This is the last stage of a telescopic arm that drags totes off a shelf. From the middle of the finger's pivot at its front, a steel guide rail of 15 x 10 mm runs 37 to 757 mm back, 26 below, with M3 screws every 40 mm from 57. The finger's holder takes M4 at 19 and 29 back (27 and 20 below), its servo M3 at 25 and 69 (10 above), a pusher M4 at 663 (1 and 24 above), a belt clamp M4 at 694 (98 and 118 above), and a cable-chain tab M3 at 711 and 733 (73 above). Extended, the finger is 557 mm beyond the last guide block, and 150 N may pull on it up to 130 mm to the side. Low weight matters, as a lift carries it. 400 a year.

Weight rules out steel, so I use 6 mm 6061-T6, laser cut, jig drilled and anodised. The plate is 749 mm long and 136 high, with a tab that rises at the belt clamp.

The sideways pull is what bends it: 150 x 130 = 19.5 N m. Stress is only 24 MPa, but the bare plate would give way by 18 mm at the finger. With the steel rail screwed on every 40 mm, both bend as one and the figure falls to about 1.8 mm. So the rail runs almost the full length, and I don't need a thicker plate.

Rail, pusher and chain tab screw into threads in the plate. Holder, servo and clamp are screwed on through clearance holes. Eight holes of 8 mm take ties for the finger's lead.

CAD program (build123d, mm):

```python
"""Inner plate. The middle of the finger's pivot lies at y = -417, z = 800; +y points back, +z up, and x = 0 is the middle of the plate's thickness."""

import math
from build123d import *

LEFT = (0, 1, 0)
AFT = (1, 0, 0)
SIDES = (1, -1)
CLEAR = {3: 3.4, 4: 4.5, 5: 5.5, 6: 6.6, 8: 9, 10: 11}
INNER_T = 6
INNER_Y = (-404, 345)
INNER_Z = (764, 900)
SLIDE_Y = (-380, 340)
SLIDE_Z = (940, 774)
SLIDE_HOLES = [SLIDE_Y[0] + 20 + 40 * k for k in range(18)]
DOUBLER_Z = 908
GRIP_Y = (-255, -219, 277)
GRIP_SCREWS = 10
PUSHER_Y = (232, 289)
PUSHER_SCREWS = (801, 824)
KEEPER_SCREWS, SERVO_SCREWS = [(-398, 773), (-388, 780)], [(-392, 810), (-348, 810)]
ARM_CHAIN = (10, 12)
ARM_CHAIN_R = 28
ARM_CHAIN_Z = (807, 807 + 2 * ARM_CHAIN_R)
SHELF = (14, 10)
SHELF_SCREWS = [(-170, 50), (294, 316)]
SHELF_Z = [z - s * (ARM_CHAIN[0] + SHELF[1]) / 2 for z, s in zip(ARM_CHAIN_Z, SIDES)]


def contour(corners, inset=0.0):
    """A face inside corners (u, v) or (u, v, radius), its outline moved inward by inset."""
    spots = [Vector(c[0], c[1]) for c in corners]
    radii = [c[2] if len(c) > 2 else 0 for c in corners]
    if sum(a.cross(b).Z for a, b in zip(spots, spots[1:] + spots[:1])) < 0:
        spots, radii = spots[::-1], radii[::-1]
    edges, ends = [], []
    for before, spot, after, radius in zip(spots[-1:] + spots, spots, spots[1:] + spots[:1], radii):
        come, go = (spot - before).normalized(), (after - spot).normalized()
        turn = math.atan2(come.cross(go).Z, come.dot(go))
        inward = Vector(-(come + go).Y, (come + go).X).normalized()
        spot += inward * inset / math.cos(turn / 2)
        radius = max(radius - math.copysign(1, turn) * inset, 0) if radius else 0
        leg = radius * math.tan(abs(turn) / 2)
        ends.append((spot - come * leg, spot + go * leg))
        if radius:
            crown = spot + inward * math.copysign(radius / math.cos(turn / 2) - radius, turn)
            edges.append(Edge.make_three_point_arc(ends[-1][0], crown, ends[-1][1]))
    edges += [Edge.make_line(a[1], b[0]) for a, b in zip(ends, ends[1:] + ends[:1]) if (a[1] - b[0]).length > 1e-6]
    face = Face(Wire(edges))
    return face if face.normal_at().Z > 0 else -face


def grid(us, vs):
    return [(u, v) for u in us for v in vs]


def across(x):
    """Sketch plane with (u, v) = (y, z); it extrudes toward +x."""
    return Plane.YZ.offset(x)


def on(plane, spots):
    return [plane.from_local_coords(tuple(spot)) for spot in spots]


def facing(point, way):
    """The place of a part whose own z points that way."""
    return Plane(point, x_dir=LEFT if abs(way[0]) > 0.9 else AFT, z_dir=way).location


def boss(diameter, length, points, way, mode=Mode.ADD):
    with Locations(*(facing(point, way) for point in points)):
        Cylinder(diameter / 2, length, align=(Align.CENTER, Align.CENTER, Align.MIN), mode=mode)


def drill(diameter, depth, points, way):
    boss(diameter, depth, points, way, Mode.SUBTRACT)


def grip_screws(y):
    return [(y, DOUBLER_Z + s * GRIP_SCREWS) for s in SIDES]


def shelf_screws(end):
    """Of a shelf (end 0) or a tab (end 1)."""
    return grid(SHELF_SCREWS[end], [SHELF_Z[end]])


def pusher_screws():
    return [(PUSHER_Y[0] + 14, z) for z in PUSHER_SCREWS]


(y0, y1), (z0, z1), face, t, tab = INNER_Y, INNER_Z, across(-INNER_T / 2), INNER_T, GRIP_Y[2]
with BuildPart() as plate:
    extrude(face * contour([(y0, z0, 2), (y1, z0, 2), (y1, z1, 2), (tab + 28, z1, 2), (tab + 28, 982, 3), (tab - 28, 982, 3), (tab - 28, z1, 2), (y0, z1, 6)]), t)
    drill(3, t, on(face, [(y, SLIDE_Z[1]) for y in SLIDE_HOLES] + shelf_screws(1)), AFT)
    drill(8, t, on(face, [(-291 + 87.5 * k, 865) for k in range(8)]), AFT)  # for cable ties
    drill(CLEAR[3], t, on(face, SERVO_SCREWS), AFT)
    drill(CLEAR[4], t, on(face, grip_screws(tab) + KEEPER_SCREWS), AFT)
    drill(4, t, on(face, pusher_screws()), AFT)

result = plate.part
```
